Job: pull a separate closing disc, with its sealing ring, down onto the neck of a 20 L carboy, and let go of that disc when a user wants another kind. Heights are from the neck's rim.

- Neck: 83B male buttress thread, 89 mm across, 1.7 mm deep, 5.08 mm pitch, from −8 to −28 mm. The vessel's shoulder is at −47 mm.
- Disc: an 85.2 mm flange with its top at +5 mm; above it an 82 mm body up to +27 mm, with a catch groove 0.6 mm deep at +6.5 mm.
- The disc snaps in by hand, comes out by thumb, and may turn in the cap.
- Clamping force about 170 N; hand torque up to 5 N·m, in gloves.
- Steam at 121 °C. The liquid does not touch this piece.
- 20,000 a year.

White PP bears the steam and is springy enough for a snap. It is injection moulded. The threaded core unscrews, because a buttress thread's steep flank would shear if stripped.

A 3 mm ledge presses on the disc's flange. Slots free four bridges in it, each 1.2 mm thick over a 40° arc, about 29 mm. Each carries a ramped nub that overlaps the disc by 0.5 mm. Bending a bridge that far strains it by 24 × 0.5 × 0.6/29² = 0.9 %, which PP takes repeatedly.

Four lobes reach 134 mm across, so 5 N·m needs a pair of 37 N forces; flutes help wet gloves. The lobes are cored from below, and a gap separates the 2.8 mm threaded sleeve from the outer skirt. Both keep the walls near 3 mm and free of sinks. The tool parts at the lobes, with 1° of draft both ways. The crown has four finger notches.

The model, in CadQuery:

```python
"""Cap, from the edge of its skirt, which lies 43 mm below the neck's rim."""

import math
import cadquery as cq

NECK_D = 89
RIM_Z = 580
RING_CORD = 2.5
RING_SQUEEZE = 0.5
CAP_Z, CAP_H, CAP_WALL, DECK_Z = 537, 67, 3, 53
SKIRT_R, SKIRT_EDGE_R, SKIRT_CHAMFER, CROWN_R = 54, 52.5, 6, 47.5
LOBE_R, LOBE_W, LOBE_L, LOBE_FLANK, LOBE_BLEND, LOBE_CORNER = 67, 21, 20, 35, 15, 3
LOBE_ROOT, LOBE_UNDER, LOBE_TOP = 25, 32, 46.5
FLUTES, FLUTE_D, FLUTE_DEPTH, FLUTE_SHORT, FLUTE_LONG = 48, 5, 0.9, 27, 44
NOTCH_W, NOTCH_R = 25, 8
CAP_PARTING, SKIRT_BORE, LOBE_WALL, SLEEVE_Z, SLEEVE_WALL = 45, 101.6, 2.5, 20, 2.8
BRIDGE_T, BRIDGE_ARC, NUB_ARC, SNAP, SNAP_RAMP = 1.2, 40, 8, 0.5, 35  # four springy bridges in the ledge hold the insert
INSERT_D = 82
DRAFT = 1
INSERT_Z = RIM_Z + RING_CORD - RING_SQUEEZE
LEDGE_Z = INSERT_Z + CAP_WALL - CAP_Z


def tan(angle):
    return math.tan(math.radians(angle))


def outline(*corners):
    """Sketches a polygon; a third number rounds that corner."""
    points = [corner[:2] for corner in corners]
    shape = cq.Sketch().polygon(points + points[:1])
    for x, y, radius in (corner for corner in corners if any(corner[2:])):
        shape = shape.reset().vertices(cq.selectors.NearestToPointSelector((x, y, 0))).fillet(radius)
    return shape.reset()


def lobes(inset):
    """Sketches the cap's four lobes."""
    tip = LOBE_W - 2 * inset * tan(45 - LOBE_FLANK / 2)
    middle = cq.Location((LOBE_R - inset - LOBE_L / 2, 0, 0))
    return (
        cq.Sketch()
        .push([cq.Location((0, 0, 0), (0, 0, 1), angle) * middle for angle in (0, 90, 180, 270)])
        .trapezoid(tip + 2 * LOBE_L * tan(LOBE_FLANK), LOBE_L, 90 - LOBE_FLANK, angle=-90)
        .reset()
    )


def nub(tip, z):
    """Draws the section of the insert's catch: a ridge at radius tip, ramped both ways."""
    base = CAP_WALL / 2
    crest = base - 0.8 / tan(SNAP_RAMP)
    return (
        cq.Workplane("XZ")
        .polyline([(tip, z - crest), (tip + 0.8, z - base), (tip + 0.8, z + base), (tip, z + crest)])
        .close()
    )


thread_r, ledge_r, ceiling = NECK_D / 2, INSERT_D / 2 + 0.15, DECK_Z - CAP_WALL

# Plan: a circle with four lobes, drafted both ways from the parting
root = SKIRT_R - 1
plan = (
    lobes(0)
    .circle(SKIRT_R)
    .clean()
    .vertices(cq.selectors.BoxSelector((-root, -root, -1), (root, root, 1)))
    .fillet(LOBE_BLEND)
    .reset()
    .vertices(">X or <X or >Y or <Y")
    .fillet(LOBE_CORNER)
    .reset()
)
cap = cq.Workplane("XY", origin=(0, 0, CAP_PARTING)).placeSketch(plan).extrude(CAP_H, both=True, taper=DRAFT)

# Side view: skirt, a cove under the lobes, a cone over them, and the crown
side = outline(
    (0, 0), (SKIRT_EDGE_R, 0, 0.5), (SKIRT_R - 0.9, SKIRT_CHAMFER), (SKIRT_R - 0.6, LOBE_ROOT, 9), (LOBE_R + 2, LOBE_UNDER),
    (LOBE_R + 2, LOBE_TOP), (SKIRT_R - 2, DECK_Z, 6), (CROWN_R + 0.3, DECK_Z, 1), (CROWN_R - 0.3, CAP_H, 1.5), (0, CAP_H),
)
cap = cap.intersect(cq.Workplane("XZ").placeSketch(side).revolve(360, (0, 0, 0), (0, 1, 0)))

# Threaded sleeve, ledge for the insert, and the gap that keeps the walls even
inside = outline(
    (0, 0), (SKIRT_BORE / 2, 0), (SKIRT_BORE / 2 - 0.5, ceiling, 1), (thread_r + SLEEVE_WALL + 0.3, ceiling, 1),
    (thread_r + SLEEVE_WALL, SLEEVE_Z), (thread_r + 1, SLEEVE_Z), (thread_r, SLEEVE_Z + 1), (thread_r, LEDGE_Z),
    (ledge_r, LEDGE_Z), (ledge_r, LEDGE_Z + CAP_WALL), (thread_r - 0.5, LEDGE_Z + CAP_WALL), (thread_r - 0.2, CAP_H), (0, CAP_H),
)
cap = cap.cut(cq.Workplane("XZ").placeSketch(inside).revolve(360, (0, 0, 0), (0, 1, 0)))

# Slots that free four bridges in the ledge, and a nub on each
slot = (
    cq.Workplane("XZ")
    .moveTo(ledge_r + BRIDGE_T, LEDGE_Z)
    .rect(BRIDGE_T, CAP_WALL, centered=False)
    .revolve(BRIDGE_ARC, (0, 0, 0), (0, 1, 0))
)
catch = nub(INSERT_D / 2 - SNAP, LEDGE_Z + CAP_WALL / 2).revolve(NUB_ARC, (0, 0, 0), (0, 1, 0))
for angle in (0, 90, 180, 270):
    cap = cap.cut(slot.rotate((0, 0, 0), (0, 0, 1), angle - BRIDGE_ARC / 2))
    cap = cap.union(catch.rotate((0, 0, 0), (0, 0, 1), angle - NUB_ARC / 2))

# Finger notches in the crown
notch = outline(
    (1 - NOTCH_W / 2, DECK_Z + 1, NOTCH_R), (NOTCH_W / 2 - 1, DECK_Z + 1, NOTCH_R),
    (NOTCH_W / 2 + 1, CAP_H + 1), (-NOTCH_W / 2 - 1, CAP_H + 1),
)
for plane in ("XZ", "YZ"):
    cap = cap.cut(cq.Workplane(plane).placeSketch(notch).extrude(SKIRT_R, both=True))

# Pockets under the lobes
pockets = lobes(LOBE_WALL).circle(SKIRT_R + 0.2, mode="s").clean().vertices().fillet(0.8).reset()
roof = outline((0, 0), (LOBE_R, 0), (LOBE_R, LOBE_TOP - CAP_WALL + 1), (SKIRT_R - 2, ceiling), (0, ceiling))
cap = cap.cut(
    cq.Workplane("XY", origin=(0, 0, DECK_Z))
    .placeSketch(pockets)
    .extrude(SLEEVE_Z - DECK_Z, taper=-0.55 * DRAFT)
    .intersect(cq.Workplane("XZ").placeSketch(roof).revolve(360, (0, 0, 0), (0, 1, 0)))
)

# Flutes: five long ones on each flat, three that run up into each lobe, short ones between
flank = cq.Location((SKIRT_R + FLUTE_D / 2 - FLUTE_DEPTH, 0, CAP_PARTING), (0, 1, 0), DRAFT) * cq.Location((0, 0, -CAP_PARTING))
tops = [FLUTE_SHORT if abs(k % (FLUTES // 4) - FLUTES // 8) in (3, 4) else FLUTE_LONG for k in range(FLUTES)]
flutes = [
    cq.Solid.makeCylinder(FLUTE_D / 2, CAP_H, cq.Vector(0, 0, top - CAP_H)).moved(
        cq.Location((0, 0, 0), (0, 0, 1), 360 * k / FLUTES) * flank
    )
    for k, top in enumerate(tops)
]
cap = cap.cut(cq.Workplane(obj=cq.Compound.makeCompound(flutes)))

result = cap
```
